In a robot's wrist, a spur gear on a 20 mm shaft drives a 45-tooth gear of module 2 whose axis is 105 mm away. It passes 42 N m at peak, at up to 2,000 rpm and in both directions, in grease, and play between the teeth shows at the tool. Along the shaft, from the face of the bearing's inner ring behind the gear, a key 6 x 6 x 20 lies between 4 and 24 mm, a circlip 24 mm across sits at 26 mm and the shaft ends at 29 mm. The gear turns in a pocket 127 mm across, from 9 to 31 mm along the shaft, with a cover over it. At one per robot, 600 are made a year.

The centre distance settles the teeth: 2 x 105 / 2 - 45 = 60, with 124 mm over the tips and 1.5 mm of room around them. The teeth are 18 mm wide and sit 2 mm clear of the pocket's floor and cover.

Peak load on a tooth is 42 / 0.060 = 700 N, roughly 45 MPa at the root. Strength is therefore ample. Wear in both directions and small play decide the material, so I take 16MnCr5, hobbed and case-hardened. The flanks are honed after the quench, because hardening distorts them.

A 30 mm hub reaches back 11 mm to the bearing's ring and gives the 20 mm bore a length of 26 mm, enough for the whole key. The front face has a recess 34 mm across and 3 mm deep. The circlip sits inside it, so the teeth can run out to the shaft's end and the cover stays flat.

The model, in build123d:

```python
"""Cross gear. z runs along the shaft toward the cover; the face of the bearing's inner ring lies at z = 75."""

import math
from collections import namedtuple
from build123d import *

STOCK = 3  # on the machined faces of castings
WRIST_PLUG = (40, 78, 44, 30)
Servo = namedtuple("Servo", "side corner flange spigot pcd hole length cap shaft reach key rotor socket tap plug bell chamfer ribs")  # ribs: the first groove off the middle, pitch, count, width, from, to
WRIST_SERVO = Servo(130, 10, 12, 110, 145, 9, 165, 228, 20, 45, (6, 6, 20), 74, 130, (6, 16), WRIST_PLUG, 10, 0, (19, 6.5, 3, 3, 16, 129))
SMALL_KEY = WRIST_SERVO.key
KEYWAY = {6: (3.5, 2.8), 10: (5, 3.3)}  # DIN 6885: depth in the shaft and in the hub
MODULE, GEAR_W = 2, 18
BACKLASH = 0.1
CROSS_TEETH, LAY_TEETH = 60, 45
CROSS_X1 = 104
CROSS_GEAR_X = 75
CROSS_CLIP_X = 101
Seat = namedtuple("Seat", "name place d depth cored over boss lead", defaults=(0, 0, STOCK + 1, 0, 0))  # a round face or bore; boss: the spigot that stays in it
Pad = namedtuple("Pad", "name place w h over", defaults=(STOCK + 1,))
Slot = namedtuple("Slot", "name place w length depth")


def polar(r, angle):
    return r * math.cos(math.radians(angle)), r * math.sin(math.radians(angle))


def outline(points):
    """The face within corners (u, v) or (u, v, radius)."""
    if sum(a[0] * b[1] - a[1] * b[0] for a, b in zip(points, [*points[1:], points[0]])) < 0:
        points = points[::-1]
    at, arcs = [Vector(p[0], p[1]) for p in points], []
    for k, p in enumerate(at):
        r = points[k][2] if len(points[k]) > 2 else 0
        a, b = (at[k - 1] - p).normalized(), (at[(k + 1) % len(at)] - p).normalized()
        half = math.radians(a.get_angle(b)) / 2
        arcs.append((p + a * r / math.tan(half), p + (a + b).normalized() * (r / math.sin(half) - r), p + b * r / math.tan(half)) if r else (p,))
    edges = []
    for arc, after in zip(arcs, arcs[1:] + arcs[:1]):
        edges += [Edge.make_three_point_arc(*arc)] if len(arc) > 1 else []
        edges += [Edge.make_line(arc[-1], after[0])] if (arc[-1] - after[0]).length > 1e-6 else []
    return Face(Wire(edges))


def span(u0, u1, v0, v1, r=0):
    return outline([(u0, v0, r), (u1, v0, r), (u1, v1, r), (u0, v1, r)])


def oblong(w, h, r=0, u=0, v=0):
    return span(u - w / 2, u + w / 2, v - h / 2, v + h / 2, r)


def on_y(y, face):
    """A sketch in x and z; it extrudes toward -y."""
    return Plane.XZ.offset(-y) * face


def on_z(z, face):
    return Plane.XY.offset(z) * face


def half_section(points):
    """Corners (r, z), to be revolved about z."""
    return on_y(0, outline(points))


def stepped(outside, inside=(), edge=0.5, sharp=0):
    """The corners (r, z) of a turned piece from its steps (diameter, from, to), chamfered but for the steps in its bore and the diameter "sharp". A step (d0, d1, from, to) is a cone."""
    def run(steps):
        return [p for s in steps for p in ((s[0] / 2, s[-2]), (s[-3] / 2, s[-1]))]
    z0, z1 = outside[0][-2], outside[-1][-1]
    points, hidden = run(outside) + run(inside or [(0, z0, z1)])[::-1], run(inside)[1:-1]
    points = [Vector(*p) for k, p in enumerate(points) if p != points[k - 1]]
    result = []
    for k, p in enumerate(points):
        a, b = p - points[k - 1], points[(k + 1) % len(points)] - p
        if 2 * p.X not in (0, sharp) and (p.X, p.Y) not in hidden and a.normalized().cross(b.normalized()).Z > 0.99:
            c = min(edge, a.length * 0.4, b.length * 0.4)
            result += [p - a.normalized() * c, p + b.normalized() * c]
        else:
            result.append(p)
    return [(round(p.X, 3), round(p.Y, 3)) for p in result]


def cutters(cuts):
    """What machining takes away."""
    def spun(points, place):
        return Solid.revolve(half_section(points), 360, Axis.Z).moved(place)
    result = []
    for c in cuts:
        if isinstance(c, Seat):
            r, b = c.d / 2, c.boss / 2
            inner = [(b - c.lead, c.over), (b - c.lead, 0), (b, -c.lead)] if b and c.lead else [(b, c.over)]
            outer = [(r, -c.lead), (r + c.lead, 0), (r + c.lead, c.over)] if c.lead and not b else [(r, c.over)]
            result.append(spun([*inner, (b, -c.depth), (r, -c.depth), *outer], c.place))
        elif isinstance(c, Pad):
            result.append(Solid.extrude(oblong(c.w, c.h, 10), (0, 0, c.over)).moved(c.place))
        elif isinstance(c, Slot):
            result.append(Solid.extrude(on_z(-c.depth, oblong(c.length, c.w, c.w / 2)), (0, 0, c.depth + 1)).moved(c.place))
        else:
            mouth = [(c.d / 2, -c.counter[1]), (c.counter[0] / 2, -c.counter[1]), (c.counter[0] / 2, 1)] if c.counter else [(c.d / 2, 1)]
            result += [spun([(0, 1), (0, -c.depth), (c.d / 2, -c.depth), *mouth], p) for p in c.places]
    return result


def hub_keyway(d, key=SMALL_KEY):
    return span(0, d / 2 + KEYWAY[key[0]][1], -key[0] / 2, key[0] / 2)


def flank_angle(module, teeth, r):
    """Half the width of a 20 degree involute tooth at a radius, in degrees."""
    pitch, pressure = module * teeth / 2, math.radians(20)
    at = math.acos(min(pitch * math.cos(pressure) / r, 1))
    return math.degrees((math.pi - BACKLASH) * module / 4 / pitch + math.tan(pressure) - pressure - math.tan(at) + at)


def tooth_gaps(module, teeth):
    """What the hob takes from a spur gear; a tooth stays on +x."""
    pitch, step = module * teeth / 2, 360 / teeth
    radii = [pitch - 0.9 * module, pitch, pitch + 1.1 * module]
    root, foot = pitch - 1.25 * module, flank_angle(module, teeth, radii[0]) + math.degrees(0.2 * module / pitch)
    a, b = ([polar(r, turn + way * flank_angle(module, teeth, r)) for r in radii] for turn, way in ((0, 1), (step, -1)))
    gap = Face(Wire([Edge.make_three_point_arc(*a), Edge.make_line(a[2], b[2]), Edge.make_three_point_arc(*b[::-1]),
                     *Wire.make_polygon([b[0], polar(root, step - foot), polar(root, foot), a[0]], close=False).edges()]))
    return [gap.rotate(Axis.Z, k * step) for k in range(teeth)]


Gear = namedtuple("Gear", "module teeth z0 z1 section bore key cuts", defaults=(0, SMALL_KEY, ()))


def tip(module, teeth):
    return module * (teeth + 2)


CROSS_GEARS = {teeth: Gear(MODULE, teeth, CROSS_X1 - GEAR_W, CROSS_X1, stepped([(30, CROSS_GEAR_X, CROSS_X1 - GEAR_W), (tip(MODULE, teeth), CROSS_X1 - GEAR_W, CROSS_X1)],
                                                                                  [(20, CROSS_GEAR_X, CROSS_CLIP_X), (34, CROSS_CLIP_X, CROSS_X1)], sharp=tip(MODULE, teeth)), 20)
               for teeth in (CROSS_TEETH, LAY_TEETH)}
g = CROSS_GEARS[CROSS_TEETH]

with BuildPart() as gear:
    revolve(half_section(g.section), Axis.Z)
    if g.bore:
        extrude(hub_keyway(g.bore, g.key), 200, both=True, mode=Mode.SUBTRACT)
    if g.cuts:
        add(cutters(g.cuts), mode=Mode.SUBTRACT)
    extrude([on_z(g.z0 - 0.2, gap) for gap in tooth_gaps(g.module, g.teeth)], g.z1 - g.z0 + 0.4, dir=(0, 0, 1), mode=Mode.SUBTRACT)

result = gear.part
```
